A spring balancer on a robot hangs from a pin by an eye on top of its round steel head. Design that eye; the datum is the pin's axis.
- The pin is 30 mm in diameter and runs in a bronze bush, 36 mm outside and 30 mm long.
- A shoulder and a washer on the pin leave 30.4 mm between them for the eye.
- The head's flat top, 200 mm across, lies 95 mm below the pin's axis.
- Two service screws stand in that top, 60 mm to either side of the centre, in line across the pin. Their heads are 18 mm wide and must stay reachable.
- The pull varies from 2.7 to 11.1 kN at every stroke of the arm, and the eye swings on the pin.
- It stands in the open, among weld spatter.
- 3,000 a year.

A pull of 11.1 kN is small for steel, so the neighbours set most sizes. The lug is milled from S355 plate, which welds readily to the steel head.

It is 30 mm thick: the bush's full length, with 0.4 mm of play between shoulder and washer. A width of 72 mm leaves 18 mm of metal on each side of the 36 mm bush seat, so the stress beside the eye is 11,100 / (36 × 30) = 10 MPa. It also leaves 15 mm to the service screws' heads, for the weld and a key.

The foot is a plain 72 by 30 mm rectangle. A fillet weld round its 204 mm edge, with only 3 mm of throat, would see 18 MPa. The top corners are cut off at 45°, which keeps the metal round the eye fairly even. The seat's mouth is chamfered so that the bush starts straight.

The model, in CadQuery:

```python
"""Can lug."""

import cadquery as cq

LEAD = 0.8  # lead-in chamfer

EYE_T = 30
EYE_BORE = 36
CAN_TOP = -95

CAN_LUG = (
    cq.Workplane("XZ", origin=(0, EYE_T / 2, 0))
    .polyline([(-36, CAN_TOP), (36, CAN_TOP), (36, 18), (18, 36), (-18, 36), (-36, 18)])
    .close()
    .extrude(EYE_T)
    .edges("|Y and (not <Z)")
    .fillet(6)
    .edges("|Y and <Z")
    .fillet(1)
)

# bush seat
result = (
    CAN_LUG.faces(">Y")
    .workplane(origin=(0, 0, 0))
    .hole(EYE_BORE)
    .faces(">Y")
    .edges(cq.selectors.RadiusNthSelector(-1))
    .chamfer(LEAD)
)
```
